Two wooden wheels and a wooden cam between them must turn as one under the front of a pull-along toy. From the toy's mid-plane, the cam reaches 15 mm each way and the wheels run from there to 31.5 mm. The shaft that joins them turns in blind bores, 7 mm deep, in two wooden legs, each 10 mm thick, with inner faces at 33.5 mm; a 1 mm washer on each side leaves 1 mm of end play. The shaft must not show on the legs' outer faces. A child leaning on the toy may put 135 N on one leg. Rooms vary from damp to heated, and 50,000 shafts are needed a year.

Mild steel wire, cropped to length and zinc plated against damp, is the cheapest stiff shaft at this number.

Its length is 78 mm, so each end reaches 39 mm from the mid-plane and 5.5 mm into its leg. With the shaft shifted by its 1 mm of play, 4.5 mm is still in the leg, of which 4 mm bears and the rest is chamfer. The 7 mm bore leaves 3 mm of the leg's thickness outside it.

For the diameter, take all 135 N at the very tip, 15 mm from the middle of the wheel. A 5 mm shaft then sees 135 × 15/12.3 = 165 MPa, inside what mild steel bears.

It is a plain cylinder with 0.5 mm chamfers, which lead it into the wood. A shallow knurl under cam and wheels makes them turn with it; the ends stay smooth where they run in the legs.

The part in CadQuery (millimetres):

```python
"""Front axle, centred on the toy's mid-plane. Its knurl is drawn plain, without the crests that bite 0.1 mm deeper into cam and wheels."""

import cadquery as cq

PLAY = 0.5  # left between the shaft's end and the floor of its bore when the end play is used up
WHEEL_T = 15
FRONT_WHEEL_X = 16.5  # inner face of the wheel's disc; its hub runs on to the cam at 15
WASHER_T = 1
END_PLAY = 1  # beside each front washer: the legs close in when the board that holds them shrinks across its grain
LEG_X = FRONT_WHEEL_X + WHEEL_T + WASHER_T + END_PLAY  # inner face
LEG_BORE_DEPTH = 7
FRONT_AXLE_D = 5
CHAMFER = 0.5
FRONT_AXLE_L = 2 * (LEG_X + LEG_BORE_DEPTH - END_PLAY - PLAY)

diameter = FRONT_AXLE_D
length = FRONT_AXLE_L

result = (
    cq.Workplane("XY")
    .circle(diameter / 2)
    .extrude(length / 2, both=True)
    .faces("<Z or >Z")
    .edges()
    .chamfer(CHAMFER)
)
```
